Inside the plastic hub of a small fan rotor, this part closes the magnetic circuit behind a ring magnet and holds it at 9,000 rpm. The magnet is rubber-bonded, 20.28 mm outside and 9 mm long, has four poles of about 8 µWb each, and is pressed in until it lies between 0.1 and 9.1 mm from the open end. The hub, 23.2 mm across and closed 11.6 mm from that end, is moulded round the part and must grip it against 2 mNm and against being pulled off, while its 5 mm shaft boss passes through the middle; a fixed stator reaches in to 8.85 mm. The fan works in room air from 0 to 60 °C, and 500,000 are made a year.

The magnet needs steel behind it and a firm round seat, which a drawn cup gives in one piece. I use DC01 sheet, 0.5 mm thick, drawn in one step, pierced and zinc plated against rust.

Each pole's flux splits both ways round the wall: 4 µWb through 0.5 × 10.6 mm is about 0.75 T, so thin sheet is enough. The inside is 20.2 mm, which grips the rubber by 0.08 mm. At 21.2 mm outside, about 1 mm is left for the hub's wall.

The cup is 10.6 mm deep, half its diameter, which suits a single draw. Its inner corner radius of 1 mm is two thicknesses and begins just where the magnet ends.

A 9 mm hole clears the boss and leaves room for ribs round it. Five 2 mm holes at 6.8 mm radius let the hub's plastic flow through and lock the cup against turning and pulling.

The part in CadQuery (millimetres):

```python
"""Yoke. Its open end, from which the brief measures, lies at z = 7.4; its closed end is up, at z = 18."""

import cadquery as cq

DEPTH = 20
HUB_Z = 7.4
BLADES = 5
HUB_TOP = 19
HUB_ROOF = 1
YOKE_D, YOKE_T, YOKE_BEND, YOKE_BORE, LOCK_R, LOCK_D = 21.2, 0.5, 1, 9, 6.8, 2
YOKE_TOP = HUB_TOP - HUB_ROOF


def yoke_cup(inset):
    """The yoke's outside as a solid, or with an inset its inside."""
    return (
        cq.Workplane("XY", origin=(0, 0, HUB_Z))
        .circle(YOKE_D / 2 - inset)
        .extrude(YOKE_TOP - HUB_Z - inset)
        .faces(">Z")
        .edges()
        .fillet(YOKE_BEND + YOKE_T - inset)
    )


bore = cq.Workplane("XY").circle(YOKE_BORE / 2).extrude(DEPTH)
locks = (
    cq.Workplane("XY")
    .polarArray(LOCK_R, 0, 360, BLADES)
    .circle(LOCK_D / 2)
    .extrude(DEPTH)
)

yoke = yoke_cup(0).cut(yoke_cup(YOKE_T)).cut(bore).cut(locks)

result = yoke
```
